Yearly need: 3,600. The part closes the brake stack on a robot joint's motor shaft and carries the motor's encoder ring.

Datum z = 0 is the end face of the brake hub, a 19 mm sleeve that has to be clamped down on the shaft.
- Shaft: M15 × 1 thread, ending at z = 4.5.
- A wave spring, 24 mm outside and 19.5 mm inside, lies round the sleeve below z = 0 and pushes up against this part with up to 135 N.
- Encoder ring: 22 mm outside, 18 mm bore, 2.5 mm high, its top level with the shaft end. It is bonded on before the part is tightened, and must run true.
- Read head: fixed, underside at z = 2.0, from radius 11.5 mm outward.
- A fixed bore, 26 mm across, surrounds it all.

Speed is up to 3,600 rpm.

Three jobs share 4.5 mm of height: clamp, spring seat and encoder mount. Turned 42CrMo4 gives a strong thread in so little length.

The rim is 25 mm across, which covers the 24 mm spring and clears the surrounding bore by 0.5 mm. It is 1.3 mm thick and so runs 0.7 mm below the read head.

Above it a 21 mm step seats the encoder ring at z = 2, and a 17.98 mm neck centres it. The neck leaves a 1.5 mm wall round the thread. Thread, neck and the face that meets the hub are cut in one chucking, so the ring is true to the nut's thread and square to the hub. That alone doesn't make it true to the shaft: in 6H/6g the thread has up to 0.3 mm of play, which could leave the ring 0.15 mm off centre and the encoder 0.8° wrong. So the ring is checked with a dial gauge as the nut is tightened, and the nut tapped over until the run-out is within 0.05 mm.

A hexagon inside the 25 mm rim would be 21.7 mm across its flats, and its socket would not pass the 22 mm ring. Four 3 mm notches in the rim take a castle socket instead. Their floors lie at radius 11.3 mm, just outside the 11 mm ring, so the nut can be tightened with the ring already bonded on. Medium thread locker, still wet while the ring is trued, then keeps the nut from creeping: one turn back would take all the force off the brake's spring, and any creep shifts the encoder's zero.

The model, in OpenSCAD:

```openscad
/*
Brake nut. Its neck carries the motor's encoder ring; four notches take a castle socket.
The hub's end face, on which the nut seats, lies at z = 10 here.
*/

$fn = 96;

FIT = 0.04;
BEARING_BORE = 15;
BRAKE_Z = 3.4;
COVER_TOP = 12;
SHAFT_END = 14.5;

// the brake's stack, from BRAKE_Z upward
LINING_T = 0.8;
BRAKE_T = 2;
PLATE_T = 1;
SPRING_GAP = 2;

NUT_D = 25;
NUT_SEAT = 21;
NUT_NECK = 18;
NUT_NOTCH = 3;
NUT_CLEAR = 0.7;    // its rim runs NUT_CLEAR under the read head
ENCODER_H = 2.5;

WHEEL_Z = BRAKE_Z + LINING_T;
PLATE_Z = WHEEL_Z + BRAKE_T + LINING_T;
NUT_Z = PLATE_Z + PLATE_T + SPRING_GAP;
RING_SEAT = SHAFT_END - ENCODER_H;
RIM_TOP = COVER_TOP - NUT_CLEAR;
RIM_CHAMFER = 0.2;
NECK_CHAMFER = 0.3;

// The section to revolve, as (radius, z).
module half_section() {
    bore = BEARING_BORE / 2;
    rim = NUT_D / 2;
    seat = NUT_SEAT / 2;
    neck = (NUT_NECK - FIT / 2) / 2;

    polygon([
        [bore, NUT_Z],
        [rim - RIM_CHAMFER, NUT_Z],
        [rim, NUT_Z + RIM_CHAMFER],
        [rim, RIM_TOP - RIM_CHAMFER],
        [rim - RIM_CHAMFER, RIM_TOP],
        [seat, RIM_TOP],
        [seat, RING_SEAT],
        [neck, RING_SEAT],
        [neck, SHAFT_END - NECK_CHAMFER],
        [neck - NECK_CHAMFER, SHAFT_END],
        [bore, SHAFT_END]
    ]);
}

module notches() {
    for (angle = [45 : 90 : 315])
        rotate([0, 0, angle])
            translate([NUT_D / 2 + 0.3, 0, 0])
                cylinder(d = NUT_NOTCH, h = SHAFT_END);
}

difference() {
    rotate_extrude() half_section();
    notches();
}
```
